- Non-return valve on the inlet of a robot vacuum's dust bin: open while the blower runs, shut when the bin is carried.
- It closes an upright duct whose flat mouth, an oblong of 40 × 8 with a 1.5 wall, is the datum. Its centre is the origin, long side along x.
- Air: 1.9 l/s upward. At most 55 Pa may be spent on holding the flap open at 40°.
- Fixing points on the level of the mouth: three pegs of 2 mm, 3 high, at x = −12, 0 and 12, y = −12.8.
- The bin's cover lies 12.5 above. Two blades hang from it at x = ±6 over the line of pegs, down to 1.9 above the mouth.
- Bin wall at y = −16.
- Dry dust, hair and grit; 100,000 a year.

55 Pa is very little force, so the hinge decides the design. On a plate of about 500 mm², with its middle 8 mm from the hinge, it gives 0.23 N mm. Two straps 3.5 wide and 0.7 thick, with 4.6 mm free, bend through 40 degrees for about 0.15 N mm in a TPE of 5 MPa. A hinge across the whole 44 mm would be six times as stiff and open only about 10 degrees.

Soft TPE can be plate, hinge and fixing in one moulding. The plate overlaps the mouth by 2 mm all round and seals on its flat lower face.

The root is a strip 1.6 thick, with 1.6 mm holes stretched over the pegs. The blades of the cover, 0.3 above it, keep it from climbing off. Open, the free edge rises about 10 mm, which clears the cover.

The part in CadQuery (millimetres):

```python
"""Flap, drawn at its place in the robot: the centre of the duct's mouth, the brief's origin, lies at (0, -15, 44)."""

import cadquery as cq

WALL = 2
SLOT_Y = -15
SLOT_L = 40
SLOT_W = 8
CHIMNEY_Z = 44
PEGS, PEG_Y, PEG_D, FLAP_T, FLAP_ROOT, STRAP_W = (-12, 0, 12), -27.8, 2, 0.7, 1.6, 3.5  # inlet flap, which 55 Pa hold open

plane = cq.Workplane("XY", origin=(0, 0, CHIMNEY_Z))

flap = plane.center(0, SLOT_Y).slot2D(SLOT_L + 2 * WALL, SLOT_W + 2 * WALL).extrude(FLAP_T)

# two straps are its hinge
straps = (
    plane.pushPoints([(x, (PEG_Y + SLOT_Y) / 2) for x in (PEGS[0], PEGS[-1])])
    .rect(STRAP_W, SLOT_Y - PEG_Y)
    .extrude(FLAP_T)
)

root = (
    plane.center((PEGS[0] + PEGS[-1]) / 2, PEG_Y)
    .rect(PEGS[-1] - PEGS[0] + 8, 4.4)
    .extrude(FLAP_ROOT)
    .edges("|Z")
    .fillet(1)
)

holes = plane.pushPoints([(x, PEG_Y) for x in PEGS]).circle((PEG_D - 0.4) / 2).extrude(FLAP_ROOT)

result = flap.union(straps).union(root).cut(holes)
```
